Job: carry one arm of a toy robot so that it turns, clicks and stays put. Distances run inward from the seat of the bolt that keeps the arm on.

- Arm: hub 11 wide, bore 14.3, with 20 flutes 0.35 deep.
- Bolt: thread 10 x 3, root 8, shank 25, collar 18.5; driven at 0.2 N m. Turning the arm must not loosen it.
- Torso: two halves that close round the part. Its wall has a 16.2 mm hole. Inside, centred at 25.2, a 1.8 mm rib leaves an opening 16 square. A screw well limits the length to 28.5.
- Pull on the bolt: 70 N.
- A click every 18 degrees, at roughly 0.03 to 0.04 N m, with no loss of grip after months on a shelf.
- 120,000 a year; the moulds have plain slides but can't unscrew.

If the bolt squeezed the hub, each swing of the arm would work it loose. I let it seat on the end of an 11.4 mm journal instead, which leaves the 11 mm hub 0.4 mm of float.

The grip comes from two tongues cut into the tube, in acetal for its spring. Their nibs sit in the flutes with no load, so months on a shelf don't relax them. From nib to root is 12.5 mm, and a click lifts them about 0.35 mm, which keeps the strain under 1 %. But for the nibs they lie flush, so little can catch when the arm is off.

The inner end is a spool: two 19.6 mm flanges round a waist 15.8 mm square. The torso's rib drops into it and takes both the 70 N pull and the drill's torque. The square's four flats end 3.9 mm off centre, so that torque is only 200 / (4 × 3.9) = 13 N on each. A bore of 10.6 mm guides the bolt, with one open turn of thread near its mouth, made by two straight pins.

The model, in CadQuery:

```python
"""Shoulder mount. Its tube is the boss between torso and arm."""

from math import radians, tan
import cadquery as cq

fine_draft = 0.7  # degrees, in bores and on the ends of shells
lead_in = 0.4
thread_d = 10
pitch = 3
crest_width, flank_slope = 0.6, 0.5
bore_d = 10.6
socket_crest_d, socket_crest_width = 8.5, 1.2
flank_play = 0.02  # a driven bolt bears on this flank
ridge_depth, ridge_turns = 6, 0.9  # each socket has one open turn of thread in its mouth, so that its two core pins draw out straight
mount_d, mount_room_d, journal_d, running_play, end_float = 16, 13.2, 14, 0.3, 0.4
hub_bore_d = journal_d + running_play
trap_play, trap_flange = 0.1, 1.4  # on each side of a trapped piece, and the thickness of its flanges
spool_d, spool_flats, spool_rib = 19.6, 15.8, 1.8  # a shoulder mount ends in a square-waisted spool, which sits in a rib of the torso
tongue_width, tongue_slot, tongue_back = 6, 1, 5.5  # its flat back lies so far from the axis
tongue_tip, tongue_root, nib_crest = 7.2, 22, (8.6, 10.4)  # from the bolt's seat
flute_depth = 0.35
nib_radius, nib_reach = 1.2, 0.04  # it stands so much further out than its flute, to take up the bore's draft
nib_circle = hub_bore_d / 2 + flute_depth - nib_radius
shoulder_x = 42.2
shoulder_bolt_angle = 92
shoulder_rib_x = 28.4
hub_width = 11
journal_length = hub_width + end_float


def slope(angle):
    return tan(radians(angle))


def turned(points):
    """A body of revolution about Z through points (radius, z)."""
    return cq.Workplane("XZ").polyline(points).close().revolve(360, (0, 0, 0), (0, 1, 0))


def helical(points, start, turns):
    """A section (radius, z) swept round the bolt's right-hand helix, from start on; both are in turns, start from the collar's face."""
    path = cq.Wire.makeHelix(pitch, pitch * turns, thread_d / 2)
    coil = cq.Workplane("XZ").polyline(points).close().sweep(path, isFrenet=True)
    return coil.rotate((0, 0, 0), (0, 0, 1), start * 360).translate((0, 0, start * pitch))


socket_lift = (crest_width + socket_crest_width) / 2 + flank_slope * (thread_d - socket_crest_d) / 2 + flank_play


def socket_thread(face):
    """The ridge inside a socket, in the place of its bolt; face is the socket's mouth, measured from the bolt's seat."""
    inner, outer = socket_crest_d / 2, bore_d / 2 + 0.4
    crest, foot = socket_crest_width / 2, socket_crest_width / 2 + flank_slope * (outer - inner)
    return helical([(inner, socket_lift - crest), (outer, socket_lift - foot), (outer, socket_lift + foot), (inner, socket_lift + crest)], (face - ridge_depth) / pitch, ridge_turns)


def tongue_slots(tip, root):
    """The U-shaped slots that free two tongues, on +Y and -Y of a tube, between two heights."""
    side, half, bend = (tongue_width + tongue_slot) / 2, tongue_slot / 2, 1.2
    top, foot = tip + half, root + half
    sections = []
    for y in (-mount_d, 0, mount_d):
        outline = (
            cq.Workplane("XZ")
            .workplane(offset=y)
            .moveTo(-side, foot)
            .lineTo(-side, top - bend)
            .tangentArcPoint((bend - side, top), relative=False)
            .lineTo(side - bend, top)
            .tangentArcPoint((side, top - bend), relative=False)
            .lineTo(side, foot)
            .offset2D(tongue_slot / 2 + abs(y) * slope(fine_draft), "arc")
        )
        sections.append(outline.val())
    return cq.Workplane(obj=cq.Solid.makeLoft(sections, True))


def tongue_room(width, back, z0, z1):
    """What gives a pair of tongues their flat backs, so far from the axis at z0; it widens toward z1."""
    more = 2 * abs(z1 - z0) * slope(fine_draft)
    near = cq.Sketch().rect(width, 2 * back).vertices().fillet(0.7)
    far = cq.Sketch().rect(width + more, 2 * back + more).vertices().fillet(0.7)
    return (
        cq.Workplane("XY", origin=(0, 0, z0))
        .placeSketch(near, far.moved(cq.Location((0, 0, z1 - z0))))
        .loft(ruled=True)
    )


def mount_bore(length):
    """The hole through a mount, from the bolt's seat down: it guides the bolt in the journal, and widens behind it, between the tongues."""
    mouth, room, step = bore_d / 2, mount_room_d / 2, journal_length + 1
    return (
        turned([(0, -step), (mouth - 0.2, -step), (room, -step - 1.5), (room + (length - step) * slope(fine_draft), -length), (0, -length)])
        .union(cq.Workplane("XY").box(tongue_width + 0.6, mount_d, 2 * length))
        .intersect(tongue_room(mount_d, tongue_back, tongue_slot / 2 - tongue_tip, -length))
        .union(turned([(0, 1), (mouth + lead_in + 1, 1), (mouth + 0.04, -lead_in), (mouth, -ridge_depth / 2), (mouth + 0.12, -step - 2), (0, -step - 2)]))
    )


def mount(tail, length, bolt_angle):
    """A journal with its bolt socket and two detent tongues, from the bolt's seat down; tail carries its outline on, round to the axis."""
    journal, tip = journal_d / 2, nib_radius / 2
    body = turned([(0, 0), (journal - lead_in, 0), (journal, -2 * lead_in), (journal, -journal_length), (mount_d / 2, -journal_length - 0.02), *tail])
    nib = turned([(0, -tongue_tip - 0.1), (tip, -tongue_tip - 0.1), (nib_radius, -nib_crest[0]), (nib_radius, -nib_crest[1]), (tip, -nib_crest[1] - 0.5), (0, -nib_crest[1] - 0.5)])
    for y in (-nib_circle - nib_reach, nib_circle + nib_reach):
        body = body.union(nib.translate((0, y, 0)))
    return (
        body.cut(mount_bore(length))
        .cut(tongue_slots(-tongue_tip, -tongue_root))
        .union(socket_thread(0).rotate((0, 0, 0), (0, 0, 1), bolt_angle))
    )


spool_middle = shoulder_x + journal_length - shoulder_rib_x  # from the bolt's seat
spool_groove = spool_rib + 2 * trap_play + 0.1
shoulder_mount_length = spool_middle + spool_groove / 2 + trap_flange

rim, root, upper, lower = spool_d / 2, spool_flats / 2 - 0.2, spool_groove / 2 - spool_middle, -spool_groove / 2 - spool_middle
spool = [(mount_d / 2, upper + trap_flange), (rim, upper + trap_flange - 0.05), (rim, upper + 0.05), (root, upper), (root, lower), (rim, lower - 0.05), (rim, -shoulder_mount_length), (0, -shoulder_mount_length)]
waist = (
    cq.Workplane("XY", origin=(0, 0, -spool_middle))
    .placeSketch(
        cq.Sketch()
        .rect(spool_flats, spool_flats)
        .vertices()
        .fillet(4)
        .reset()
        .circle(root - 0.1, mode="s")
    )
    .extrude(spool_groove / 2 + 0.2, both=True)
)

result = mount(spool, shoulder_mount_length + 1, shoulder_bolt_angle).union(waist)
```
